Inside a ratcheting crimper, this link joins the moving handle to a pivoted housing, ends the stroke and carries the ratchet's teeth. Take the handle's 4.96 mm pin as x = 0, 1.7 mm above the strut's axis. The handle's slot is 4.2 mm wide. The housing has a guide slot 4.2 mm wide, from 6.65 to 11.55 mm above the axis, and a 6.7 mm bore on the axis with a return spring of 4.9 mm inner diameter. At the stop the housing's front face is at x = -7, and the link must take 4 kN there; it draws out by 12.3 to 16.3 mm, depending on the crimp depth set. A pawl in the housing pivots at x = -25 at the stop, 16.3 mm above the axis. Its beak is 5.05 mm long and 2.6 mm wide. It must block opening over at least the last 7 mm, under 0.8 kN, and swing free at both ends. 4,000 a year.

The guide slot sets the bar: 4.8 mm high and 4 mm thick, with its face 4.8 mm from the pawl's pivot. The 5.05 mm beak therefore cannot swing past it. Sixteen teeth of 0.5 mm pitch span 7.5 mm. A notch 1.3 mm deep at each end lets the beak turn over, and the last tooth passes it 0.05 mm before the stop.

A shoulder 7 mm from the pin meets the housing on both sides of the spring's bore. A round relief at the bar's root frees the grinding wheel and avoids a sharp corner. A 2 mm wide finger, 20 mm long, keeps the spring straight. The bar ends 47 mm from the pin, so it stays in its guide when drawn out.

I cut it by laser from 42CrMo4 flat stock, mill the toothed side and harden it to 52 HRC. Eye and shoulder are ground afterwards, as they set the stroke.

The part in CadQuery (millimetres):

```python
"""Rack."""

import cadquery as cq
from math import sqrt

HOUSING_FRONT = 37
RACK_T = 4
RACK_BACK = 6.7
RACK_FACE = 11.5
RACK_EYE, RACK_EYE_R, SHOULDER, SHOULDER_Y, FINGER_L, FINGER_W, RACK_L = (0, 1.7), 3.9, 7, -4.2, 20, 2, 47
TEETH, PITCH, TOOTH_DEEP, RELIEF_DEEP, UNDERCUT = 16, 0.5, 0.22, 1.3, 0.5  # the first click comes as the tips grip the largest barrel
RELEASE = 0.05  # the beak leaves the last tooth so far before the stop
LAND, RACK_TAIL = (14, 21.5), 43  # the pawl swings over in a deep notch at each end of the teeth
PAWL_AT = (19, 16.3)
BEAK = (2.6, 5.05)
GAUGE_PIN = (5, 0.5, 247)  # the rack pin, tight in the lever's ear, moves all closed gaps by 0.12 either way

STRUT_SHUT = HOUSING_FRONT + SHOULDER
BEAK_TRAIL = sqrt(BEAK[1] ** 2 + BEAK[0] ** 2 / 4 - (PAWL_AT[1] - RACK_FACE) ** 2)
LAST_TOOTH = STRUT_SHUT - PAWL_AT[0] + BEAK_TRAIL + RELEASE
FIRST_TOOTH = LAST_TOOTH + (TEETH - 1) * PITCH
TOOTH_GAPS = [-LAST_TOOTH - (k + 0.5) * PITCH for k in range(TEETH - 1)]


def plate():
    """The workplane on the rack's lower side."""
    return cq.Workplane("XY", origin=(0, 0, -RACK_T / 2))


def rounded(corners):
    """A polygon whose corners are (x, y, radius)."""
    shape = plate().polyline([c[:2] for c in corners]).close().extrude(RACK_T)
    for x, y, r in corners:
        if r:
            shape = shape.edges("|Z").edges(cq.selectors.NearestToPointSelector((x, y, 0))).fillet(r)
    return shape


def rack_outline():
    """x = 0 is the pin in the lever's ear; the toothed bar and the spring's finger point to -x."""
    low, finger, stop = RACK_FACE - RELIEF_DEEP, FINGER_W / 2, -SHOULDER
    body = rounded([(RACK_EYE[0], RACK_EYE[1] - RACK_EYE_R, 0), (RACK_EYE[0], RACK_EYE[1] + RACK_EYE_R, 0), (-6.3, low, 3), (-LAND[0], low, 0),
                    (-LAND[0] - RELIEF_DEEP, RACK_FACE, 0), (-LAND[1] + RELIEF_DEEP, RACK_FACE, 0), (-LAND[1], low, 0),
                    (-LAST_TOOTH + RELIEF_DEEP, low, 0), (-LAST_TOOTH, RACK_FACE, 0), (-FIRST_TOOTH, RACK_FACE, 0), (-FIRST_TOOTH - RELIEF_DEEP, low, 0),
                    (-RACK_TAIL, low, 0), (-RACK_TAIL - RELIEF_DEEP, RACK_FACE, 0), (-RACK_L, RACK_FACE, 0.8), (-RACK_L, RACK_BACK, 0.8),
                    (stop, RACK_BACK, 0), (stop, finger, 0), (-SHOULDER - FINGER_L, finger, 0.8), (-SHOULDER - FINGER_L, -finger, 0.8),
                    (stop, -finger, 0), (stop, SHOULDER_Y, 0), (-4.5, SHOULDER_Y, 2)])
    eye = plate().pushPoints([RACK_EYE]).circle(RACK_EYE_R).extrude(RACK_T)
    # rounds the bar's root and frees the grinding wheel
    undercut = (
        plate()
        .pushPoints([(-SHOULDER - UNDERCUT, RACK_BACK - UNDERCUT)])
        .slot2D(4 * UNDERCUT, 2 * UNDERCUT)
        .extrude(RACK_T)
    )
    return body.union(eye).cut(undercut)


tooth_gaps = plate().pushPoints([(x, RACK_FACE) for x in TOOTH_GAPS]).polygon(4, 2 * TOOTH_DEEP).extrude(RACK_T)
pin_hole = plate().pushPoints([RACK_EYE]).circle(GAUGE_PIN[0] / 2).extrude(RACK_T)

result = rack_outline().cut(tooth_gaps).cut(pin_hole)
```
